An air piston swings this lever to press a rubber pad on a sprue; a spring swings it back. Measure from the pivot with the jaw closed: x outward, z up.

1. It turns 15° on a 3 m6 pin, in a slot 8.2 mm wide.
2. The piston, flat-ended in a 12 mm bore that is centred at z 15.5 and opens at x 1.5, pushes outward from x −2.5 (open) to x 2 (closed) with 90 N at 8 bar.
3. Housing stops: a vertical face at x 1.5 above the pivot when open; one at x −7.5, down to z −13.4, when closed.
4. Pad: 23 × 8 mm, seated at x −7.5, centred at z −26.25. Its three studs, 8.5 mm apart, are 3.7 mm thick; their 4.5 mm barbs catch behind a throat 3.9 mm wide and 1.5 mm long.
5. Spring: 6 mm across, ending at x −1.5, z −7.5, up to 24.5 N.
6. Up to 3 cycles a second; 3,000 jaws a year.

Everything works in one plane, so the jaw is an 8 mm thick profile milled from flat bar.

The tail ends in a nose of 4 mm radius that bears on the piston along a line. Closed, it touches at z 16.5. Below the nose the tail is cut back to rest on the open stop, which leaves a neck 2.4 mm thick, 5.9 mm below that contact. At 8 bar its bending stress is 90.5 × 5.9 × 6 / (8 × 2.4²) = 70 MPa, repeated every cycle. 7075-T6 and a 3 mm radius at the neck give margin against fatigue.

The finger's inner face falls back above z −10.5, so the closed stop bears well away from the pin and loads it less.

The stud holes are 3.9 mm for the first 1.5 mm, then 4.6 mm out to the back, which gives the barbs an edge to catch.

The spring's pocket is cut at two angles, 15° apart. Its floors meet in a ridge on which the spring's end rocks. The pivot hole is 3.1 mm before anodising, for a greased running fit.

The model, in CadQuery:

```python
"""Jaw."""

import cadquery as cq
from math import acos, atan2, cos, hypot, radians, sin, sqrt

LEAD_IN = 0.3                   # chamfer on the pivot and stud holes
BORE_DEPTH = 14.5
MOUTH_X = 12
PIVOT_PITCH, PIVOT_DEPTH = 21, 30
PIVOT_BORE_D = 3.1              # reamed and hard anodised: a greased running fit with 0.07 of play
SWING = 15                      # of each jaw
JAW_T = 8
FINGER_L, TAIL_L = 38, 18
FINGER_FACE = 7.5               # the pad's seat, inboard of the pivot
TAIL_BACK, CREASE_Z = 6.8, 4
TIP_W, TIP_R, CORNER_R = 5, 1, 0.6
EDGE_BREAK = 0.2
FINGER_TOP = 1                  # where the finger's inner face ends below the pivot
RELIEF_Z, HEEL_RELIEF = -10.5, 0.4  # above here that face falls back, so the closed stop bears far from the pin
BOSS_R, THROAT_R = 3.5, 3
CAM_R, CAM_END = 4, 30          # the tail's rounded nose reaches into the bore and bears along a line; degrees to its top
CAM_RISE = 1                    # closed, it bears so far above the piston's axis, which offsets the tilt from its friction
OPEN_STOP_X = MOUTH_X           # the tail rests on it when the jaw is open
PAD_Z = -26.25                  # its middle
STUD_COUNT, STUD_PITCH = 3, 8.5
STUD_HOLE_D, STUD_HOLE_L = 3.9, 1.5                 # a short throat right under the pad's seat
COUNTERBORE_D = 4.6             # from the back down to the throat
PISTON_GAP = 0.6                # between the two pistons when the jaws are open
STUB_L = 0.5
FLANGE_L, SKIRT_L = 1.2, 3      # closed, 6 of the piston's length is still guided and the tail bears 1 beyond the guiding bore, which ends in a lead-in 0.5 long
GROOVE_W = 3
SEAT_D, SEAT_X, SEAT_Z = 6.4, -1.5, -7.5            # the ridge's place in the jaw: it keeps its height within 0.15


def swung(x, z, angle):
    """A point of the jaw after it has opened by an angle about its pivot."""
    a = radians(angle)
    return x * cos(a) - z * sin(a), x * sin(a) + z * cos(a)


def back_x(z):
    """The finger's back at a height z."""
    tip_x = TIP_W - FINGER_FACE
    return tip_x + (TAIL_BACK - tip_x) * (z + FINGER_L) / (CREASE_Z + FINGER_L)


PIVOT_X = PIVOT_PITCH / 2
CAM_Z = PIVOT_DEPTH - BORE_DEPTH + CAM_RISE
GROOVE_Z = STUB_L + FLANGE_L
PISTON_L = GROOVE_Z + GROOVE_W + SKIRT_L
CAM_OPEN_X = PISTON_GAP / 2 + PISTON_L + CAM_R - PIVOT_X    # the centre of the tail's rounded nose, from the pivot
CAM_X = (CAM_OPEN_X + CAM_Z * sin(radians(SWING))) / cos(radians(SWING))
TAIL_TIP = (CAM_X - CAM_R * cos(radians(CAM_END)), CAM_Z + CAM_R * sin(radians(CAM_END)))
STUD_ZS = [PAD_Z + STUD_PITCH * (k - (STUD_COUNT - 1) / 2) for k in range(STUD_COUNT)]
THROAT_X = STUD_HOLE_L - FINGER_FACE


def corners(body, *places):
    """The body's edges across its thickness at some places."""
    return body.newObject([body.edges(cq.selectors.NearestToPointSelector((x, 0, z))).val() for x, z in places])


def jaw_blank():
    """The jaw's side, x and z about the pivot, in its full thickness."""
    stop_x = OPEN_STOP_X - PIVOT_X
    cam_x, cam_z = swung(CAM_X, CAM_Z, SWING)
    stop_top = swung(stop_x, cam_z - sqrt(CAM_R**2 - (cam_x - stop_x) ** 2), -SWING)
    stop_foot = swung(stop_x, sqrt(BOSS_R**2 - stop_x**2), -SWING)
    heel = (HEEL_RELIEF - FINGER_FACE, -FINGER_TOP)
    boss_angle = atan2(heel[1], heel[0]) - acos(BOSS_R / hypot(*heel))
    boss_start = (BOSS_R * cos(boss_angle), BOSS_R * sin(boss_angle))
    tip_in, tip_out, tail_out = (-FINGER_FACE, -FINGER_L), (back_x(-FINGER_L), -FINGER_L), (TAIL_BACK, TAIL_L)
    blank = (
        cq.Workplane("XZ")
        .moveTo(*boss_start)
        .lineTo(*heel)
        .lineTo(-FINGER_FACE, RELIEF_Z)
        .lineTo(*tip_in)
        .lineTo(*tip_out)
        .lineTo(TAIL_BACK, CREASE_Z)
        .lineTo(*tail_out)
        .lineTo(*TAIL_TIP)
        .radiusArc(stop_top, -CAM_R)
        .lineTo(*stop_foot)
        .radiusArc(boss_start, -BOSS_R)
        .close()
        .extrude(JAW_T / 2, both=True)
    )
    blank = corners(blank, stop_foot, stop_top).fillet(THROAT_R)
    blank = corners(blank, tip_out, heel).fillet(TIP_R)
    return corners(blank, tip_in, tail_out, TAIL_TIP).fillet(CORNER_R)


jaw = jaw_blank().faces("|Y").edges().chamfer(EDGE_BREAK)

# pivot
for side in ("<Y", ">Y"):
    jaw = (
        jaw.faces(side)
        .workplane(origin=(0, 0, 0))
        .cskHole(PIVOT_BORE_D, PIVOT_BORE_D + 2 * LEAD_IN, 90)
    )

# stud holes, chamfered on the pad's side and counterbored from the back down to a short throat
jaw = (
    jaw.faces("<X")
    .workplane(origin=(0, 0, 0))
    .pushPoints([(0, z) for z in STUD_ZS])
    .cskHole(STUD_HOLE_D, STUD_HOLE_D + 2 * LEAD_IN, 90)
)
jaw = jaw.cut(
    cq.Workplane("YZ", origin=(THROAT_X, 0, 0))
    .pushPoints([(0, z) for z in STUD_ZS])
    .circle(COUNTERBORE_D / 2)
    .extrude(TAIL_BACK - THROAT_X)
)

# seat for the spring: two flat-bottomed pockets, in line with it when closed and when open; their floors meet in a ridge
for x, z in [swung(-1, 0, -angle) for angle in (0, SWING)]:
    seat = cq.Plane(origin=(SEAT_X, 0, SEAT_Z), xDir=(0, 1, 0), normal=(x, 0, z))
    jaw = jaw.cut(cq.Workplane(seat).circle(SEAT_D / 2).extrude(FINGER_FACE))

result = jaw
```
